In a spring-applied motor brake, this body houses the release coil and the springs, and its front face attracts the armature. Angles are about the shaft axis, counterclockwise as seen from the front.
- It sits in a bracket bore of 72 mm, 16 mm deep, so that its front stands out, and is held from behind by three M4 screws on a 64 mm circle at 30, 150 and 280 degrees.
- Coil: ring 55.8 mm outside, 37.2 mm inside, 16.5 mm long, with two leads of 1 mm leaving outward at 30 degrees.
- Six springs, 6 mm across, each give 65 N at a length of 11.2 mm. They push the armature, which is 72 mm across.
- The armature rests 0.2 mm off the front face when braked.
- Three spacers, 6 mm across, stand on the front on a 64 mm circle at 90, 210 and 330 degrees, with M3 screws through them. They take the armature's torque.
- A wave washer, 34.5 mm outside and 29 mm inside, bears on the rear face and loads the shaft's rear bearing.
- An 18 mm shaft passes through. 8,000 a year.

It has to carry flux first, so I take low-carbon S235, turned from a sawn slug and zinc plated against rust.

A groove 17 mm deep, from 37 to 56 mm in diameter, takes the coil and leaves an inner and an outer pole. The floor behind it is 4.5 mm. At the inner pole's edge that gives 2π × 18.5 × 4.5 = 523 mm² for the flux, against 660 mm² in the pole itself.

The springs stand in the outer pole, in pockets 11 mm deep; with the 0.2 mm gap this makes their 11.2 mm. The pockets are 6.3 mm wide and leave walls of only about 0.8 mm on each side, the price of keeping the body at 71.9 mm.

Spacers sit in recesses 1.5 mm deep, so the recess walls take the side force rather than the M3 screws. The lead slot is open to the pole face, so the coil drops in with its leads attached.

CAD program (FreeCAD, mm):

```python
"""Brake yoke. z = 0 is the rear face; the front face looks up."""

from math import cos, radians, sin, tan

import FreeCAD as App
import Part
from FreeCAD import Vector

LEAD_IN = 0.5
PITCH = {3: 0.5, 4: 0.7, 5: 0.8}
BRAKE_D = 72
BRAKE_PCD = 64
BRAKE_BORE = 23
BRAKE_SCREW_ANGLE = 90
BRAKE_THREAD_L = 8.2
YOKE_L = 21.5
YOKE_PLAY = 0.1
COIL_GROOVE_D = (37, 56)
COIL_GROOVE_DEPTH = 17
YOKE_SCREW_ANGLES, YOKE_THREAD_L = (30, 150, 280), 8  # the third stands 10 degrees off, so that the brake goes in one way only
LEAD_SLOT_ANGLE, LEAD_SLOT_W, LEAD_SLOT_DEPTH = 30, 5, 4  # open to the pole face: the coil drops in with its leads
SPRINGS = 6
SPRING_POCKET_D, SPRING_POCKET_DEPTH = 6.3, 11
SPACER_SEAT_D = 6.1
SPACER_SEAT = 1.5
ORIGIN, X_AXIS, Z_AXIS = Vector(0, 0, 0), Vector(1, 0, 0), Vector(0, 0, 1)


def lean(height, angle):
    """The rise of a slope at this angle over this length; it gives the depth of a drill's point."""
    return height * tan(radians(angle))


def polar(radius, angle):
    return radius * cos(radians(angle)), radius * sin(radians(angle))


def circle_of(diameter, count, first=0):
    """Evenly spaced points on a pitch circle."""
    return [polar(diameter / 2, first + k * 360 / count) for k in range(count)]


def turned(corners):
    """A solid of revolution about z; the corners are (radius, z)."""
    points = [Vector(r, 0, z) for r, z in corners]
    face = Part.Face(Part.makePolygon(points + points[:1]))
    return face.revolve(ORIGIN, Z_AXIS, 360)


def drill_depth(size, thread_length):
    return thread_length + 1.6 * PITCH[size]


def tapped_hole(size, thread_length, point=140):
    """A blind tapped hole that enters at z = 0 and runs down."""
    core, depth = (size - PITCH[size]) / 2, drill_depth(size, thread_length)
    return turned([(0, 0), (size / 2, 0), (size / 2, -thread_length), (core, -thread_length), (core, -depth), (0, -depth - lean(core, 90 - point / 2))])


BRAKE_SCREW_POINTS = circle_of(BRAKE_PCD, 3, BRAKE_SCREW_ANGLE)
SPRING_POINTS = circle_of(BRAKE_PCD, SPRINGS)
YOKE_SCREW_POINTS = [polar(BRAKE_PCD / 2, angle) for angle in YOKE_SCREW_ANGLES]


def chamfered_bore(diameter, length):
    """A through bore from z = 0 with a lead-in at each end."""
    r = diameter / 2
    return turned([(0, 0), (r + LEAD_IN, 0), (r, LEAD_IN), (r, length - LEAD_IN), (r + LEAD_IN, length), (0, length)])


YOKE_R = (BRAKE_D - YOKE_PLAY) / 2

yoke = turned([(0, 0), (YOKE_R - LEAD_IN, 0), (YOKE_R, LEAD_IN), (YOKE_R, YOKE_L - 0.2), (YOKE_R - 0.2, YOKE_L), (0, YOKE_L)])
yoke = yoke.cut(chamfered_bore(BRAKE_BORE, YOKE_L))

groove_floor = Vector(0, 0, YOKE_L - COIL_GROOVE_DEPTH)
groove = Part.makeCylinder(COIL_GROOVE_D[1] / 2, COIL_GROOVE_DEPTH, groove_floor)
groove = groove.cut(Part.makeCylinder(COIL_GROOVE_D[0] / 2, COIL_GROOVE_DEPTH, groove_floor))
yoke = yoke.cut(groove)

slot_l = BRAKE_D - COIL_GROOVE_D[1]
slot = Part.makeBox(slot_l, LEAD_SLOT_W, LEAD_SLOT_DEPTH, Vector((BRAKE_PCD - slot_l) / 2, -LEAD_SLOT_W / 2, YOKE_L - LEAD_SLOT_DEPTH))
yoke = yoke.cut(slot.rotated(ORIGIN, Z_AXIS, LEAD_SLOT_ANGLE))

for x, y in SPRING_POINTS:
    yoke = yoke.cut(Part.makeCylinder(SPRING_POCKET_D / 2, SPRING_POCKET_DEPTH, Vector(x, y, YOKE_L - SPRING_POCKET_DEPTH)))

for x, y in BRAKE_SCREW_POINTS:
    seat = Vector(x, y, YOKE_L - SPACER_SEAT)
    yoke = yoke.cut(Part.makeCylinder(SPACER_SEAT_D / 2, SPACER_SEAT, seat))
    yoke = yoke.cut(tapped_hole(3, BRAKE_THREAD_L).translated(seat))

for x, y in YOKE_SCREW_POINTS:
    hole = tapped_hole(4, YOKE_THREAD_L).rotated(ORIGIN, X_AXIS, 180)
    yoke = yoke.cut(hole.translated(Vector(x, y, 0)))

result = yoke.removeSplitter()
Part.show(result)
```
